Two of these stand on the outside half of a door lock, cross the door and receive the screws that clamp both halves. Measured inward from the door's outer face, the part seats against a zinc casting 3.5 mm outside that face. The casting's hole tapers from 4.6 to 4.4 mm and opens, 7 mm outside the face, into an 8.8 mm room whose roof slopes from 2.6 mm high at its centre to 0.8 mm at one side. The latch locates one post in a 6.2 mm hole. Doors are 35 to 45 mm thick. The tip of the M4 screw lies 22 mm inside the face on the thinnest door and 32 mm on the thickest, and the opposite casting begins at 38.5 mm on the thinnest. Clamping pulls with 1 kN, and a forced knob adds 36 N sideways. The air is damp. Production takes 600,000 a year.

The thinnest and thickest doors fix the length between them. The post ends 37.5 mm inside the door's face, 1 mm short of the opposite casting on a 35 mm door. On a 45 mm door the screw still engages by 5.5 mm. On the thin door it goes in 15.5 mm, so the M4 thread is 17 mm deep and the drilling 19.5 mm.

The body is 6 mm in diameter to suit the latch's hole, with a chamfered end to find it. Round steps suit cold heading in C10C, followed by drilling, tapping and zinc plating.

A 4.4 mm tail goes through the casting and is riveted to a head 6.2 mm across and 1 mm high, which fits the low room. The clamping load pulls on that head: 1,000/(π x 4.4 x 1) = 72 MPa in shear. The threaded part of the body sees 1,000/15.7 = 64 MPa.

The part in FreeCAD (millimetres):

```python
"""Post, drawn with its head riveted. z = 0 is the door's outer face and Z points outward, so the tapped end lies at z = -37.5."""

from math import radians, tan
import FreeCAD as App
import Part
from FreeCAD import Vector

BOSS_Z = 5
POST_D = 6
POST_L = 41
POST_HOLE = 4.5
SCREW_SEAT = 7
POST_HEAD = (6.2, 1)
THREAD_D = 4
THREAD_L = 17
TAP_DRILL = 3.3
DRILL_L = 19.5
WASHER_T = 1.5
WASHER_Z = BOSS_Z - WASHER_T
POST_END = WASHER_Z - POST_L

tail, (head, high) = POST_HOLE / 2 - 0.05, POST_HEAD
top = SCREW_SEAT + high


def rim(solid, z):
    """Edges of the solid that lie at height z."""
    return [e for e in solid.Edges if all(abs(v.Z - z) < 1e-6 for v in e.Vertexes)]


shank = Part.makeCylinder(POST_D / 2, POST_L, Vector(0, 0, POST_END))
shank = shank.makeChamfer(0.6, rim(shank, POST_END))
shank = shank.makeFillet(0.3, rim(shank, WASHER_Z))

neck = Part.makeCylinder(tail, SCREW_SEAT - WASHER_Z, Vector(0, 0, WASHER_Z))

rivet = Part.makeCylinder(head / 2, high, Vector(0, 0, SCREW_SEAT))
rivet = rivet.makeFillet(0.4, rim(rivet, top))

post = shank.multiFuse([neck, rivet])

# tapped M4
point = TAP_DRILL / 2 / tan(radians(59))
thread = Part.makeCylinder(THREAD_D / 2, THREAD_L, Vector(0, 0, POST_END))
drill = Part.makeCylinder(TAP_DRILL / 2, DRILL_L, Vector(0, 0, POST_END))
drill_tip = Part.makeCone(TAP_DRILL / 2, 0, point, Vector(0, 0, POST_END + DRILL_L))
tapped_hole = thread.multiFuse([drill, drill_tip])

result = post.cut(tapped_hole).removeSplitter()
Part.show(result)
```
